This hub links a rotary table's spindle with its motor, its angle encoder and its brake. Counting from the spindle's end face towards the brake: the spindle is 78 mm across, with a 40 mm bore, six M8 threads and a 6 mm dowel on a 60 mm circle; the rotor's face is at 2 mm, with a 90 mm bore and six M5 threads on 103 mm; a ring scale, 80 mm bore, 100 mm outside and 10 mm thick, sits with its face at 15 mm on six M3 screws on a 90 mm circle. The brake disc's clamping face is at 32.3 mm, 80 mm across, with a 0.5 mm shim between it and the hub, twelve M5 screws on 68 mm, in pairs 16 degrees apart midway between the M8, and a 40 mm centring spigot. Fixed read heads stand around the scale from 16 to 28 mm, and the stator's bore is 126.4 mm. Torque reaches 110 N m from the motor and 370 when the brake slips; 150 a year.

Everything here shares one axis, so a stepped sleeve turned from C45 tube suits it. The spindle's recess and the rotor's spigot come from one chucking; the rotor then runs true in its air gap.

A flange 116 mm across and 13 mm thick does double duty: the rotor bolts to one side and the scale to the other. It leaves 5.2 mm to the stator and ends 1 mm short of the read heads. The scale overlaps the rotor's screws, so their heads are sunk 5.5 mm and it lies flat over them.

The neck below is turned to just under 80 mm and centres the scale. The M8 heads sink 15.8 mm into its end, leaving 16 mm of steel under them and a flat face for the brake disc. Six M8 of class 12.9 hold about 780 N m by friction, twice what the brake can bring.

The model, in FreeCAD:

```python
"""Rotary hub. The spindle's end face is at z = 37, and the brake lies towards -z."""

import math
import FreeCAD as App
import Part
from FreeCAD import Vector

UP = Vector(0, 0, 1)
DOWN = Vector(0, 0, -1)
PITCH = {3: 0.5, 4: 0.7, 5: 0.8, 6: 1, 8: 1.25, 10: 1.5, 12: 1.75, 16: 2}
TAP_DRILL = {3: 2.5, 4: 3.3, 5: 4.2, 6: 5, 8: 6.8, 10: 8.5, 12: 10.2, 16: 14}
CLEARANCE = {3: 3.4, 4: 4.5, 5: 5.5, 6: 6.6, 8: 9, 10: 11, 12: 13.5, 16: 17.5}
COUNTERBORE = {3: 6.5, 5: 9.5, 6: 11, 8: 14.5, 10: 17.5, 12: 20}
DRILL_POINT = 140
PILOT = 0.02  # off the radius of a spigot that locates
LEAD = 0.5  # lead-in chamfer


def turned(points):
    """A solid turned about the z axis from its (r, z) outline."""
    outline = [Vector(r, 0, z) for r, z in points]
    face = Part.Face(Part.makePolygon(outline + outline[:1]))
    return face.revolve(Vector(0, 0, 0), Vector(0, 0, 1), 360)


def drilled(mouths, way, section):
    """Cutters for like holes, from their mouths, the way out of the metal, and their half section."""
    cutter = turned(section)
    turn = App.Rotation(UP, way)
    return [cutter.transformed(App.Placement(Vector(*p), turn).toMatrix()) for p in mouths]


def point_depth(r):
    return r / math.tan(math.radians(DRILL_POINT / 2))


def tapped(mouths, way, size, deep):
    r = TAP_DRILL[size] / 2
    depth = deep + 2 * PITCH[size]
    return drilled(mouths, way, [(0, 0), (size / 2, 0), (size / 2, -deep), (r, -deep), (r, -depth),
                                 (0, -depth - point_depth(r))])


def bolted(mouths, way, size, thick, sink):
    r, sink_r = CLEARANCE[size] / 2, COUNTERBORE[size] / 2
    return drilled(mouths, way, [(0, 0), (sink_r, 0), (sink_r, -sink), (r, -sink), (r, -thick), (0, -thick)])


def reamed(mouths, way, d, deep):
    r = d / 2
    return drilled(mouths, way, [(0, 0), (r + 0.3, 0), (r, -0.3), (r, -deep), (0, -deep - point_depth(r))])


def every(step, first=0):
    return [first + step * k for k in range(round(360 / step))]


def polar(r, angle):
    return r * math.cos(math.radians(angle)), r * math.sin(math.radians(angle))


def bolt_circle(r, z, angles):
    return [(*polar(r, a), z) for a in angles]


PISTON_FACE = 4
DISC_T = 0.6
DISC_GAP = 0.1
DISC_BOLT_R = 34
DISC_BOLTS = sorted(every(60, 22) + every(60, 38))
SHIM_T = 0.5  # picked from 0.2 to 0.8 in steps of 0.05, until the released disc runs free
DISC_Z = PISTON_FACE + DISC_GAP
BORE_R, SHANK_R, SPINDLE_END, HUB_END, HUB_NECK, HUB_BOLT_R, HUB_SEAT = 20, 39, 37, 47, 40, 30, 21
SCALE_T = 10
SCALE_BOLT_R = 45
HUB_DOWEL_HOLE = reamed(bolt_circle(HUB_BOLT_R, SPINDLE_END, [30]), UP, 6, 10)
HUB_INSIDE = [(SHANK_R, HUB_END, LEAD), (SHANK_R, SPINDLE_END), (BORE_R, SPINDLE_END, LEAD)]


def hub_holes(face):
    return [*bolted(bolt_circle(HUB_BOLT_R, face, every(60)), DOWN, 8, SPINDLE_END - face, sink=HUB_SEAT - face),
            *tapped(bolt_circle(DISC_BOLT_R, face, DISC_BOLTS), DOWN, 5, 11), *HUB_DOWEL_HOLE]


ROTOR_BORE, ROTOR_Z0, ROTOR_BOLT_R = 45, 35, 51.5
ROTARY_DISC_FACE = DISC_Z + DISC_T
ROTARY_SCALE_Z = 12
ROTARY_HUB_FACE = ROTARY_DISC_FACE + SHIM_T
ROTARY_HUB_FLANGE = ROTARY_SCALE_Z + SCALE_T
ROTARY_HUB = [(BORE_R, ROTARY_HUB_FACE, LEAD), (HUB_NECK - PILOT, ROTARY_HUB_FACE, LEAD),
              (HUB_NECK - PILOT, ROTARY_HUB_FLANGE), (58, ROTARY_HUB_FLANGE, LEAD),
              (58, ROTOR_Z0, LEAD), (ROTOR_BORE - PILOT, ROTOR_Z0), (ROTOR_BORE - PILOT, HUB_END, LEAD),
              *HUB_INSIDE]
ROTARY_ROTOR_HOLES = bolted(bolt_circle(ROTOR_BOLT_R, ROTARY_HUB_FLANGE, every(60, 30)), DOWN, 5,
                            ROTOR_Z0 - ROTARY_HUB_FLANGE, sink=5.5)
ROTARY_HUB_HOLES = [*hub_holes(ROTARY_HUB_FACE), *ROTARY_ROTOR_HOLES,
                    *tapped(bolt_circle(SCALE_BOLT_R, ROTARY_HUB_FLANGE, every(60)), DOWN, 3, 6)]


def chamfered(corners):
    """A turned outline of (r, z) or (r, z, chamfer) corners, with its chamfers drawn in."""
    points = []
    for before, here, after in zip(corners[-1:] + corners[:-1], corners, corners[1:] + corners[:1]):
        if len(here) == 2:
            points.append(here)
            continue
        for other in (before, after):
            step = here[2] / math.dist(here[:2], other[:2])
            points.append((here[0] + (other[0] - here[0]) * step, here[1] + (other[1] - here[1]) * step))
    return points


hub = turned(chamfered(ROTARY_HUB))
hub = hub.cut(ROTARY_HUB_HOLES)

result = hub
Part.show(result)
```
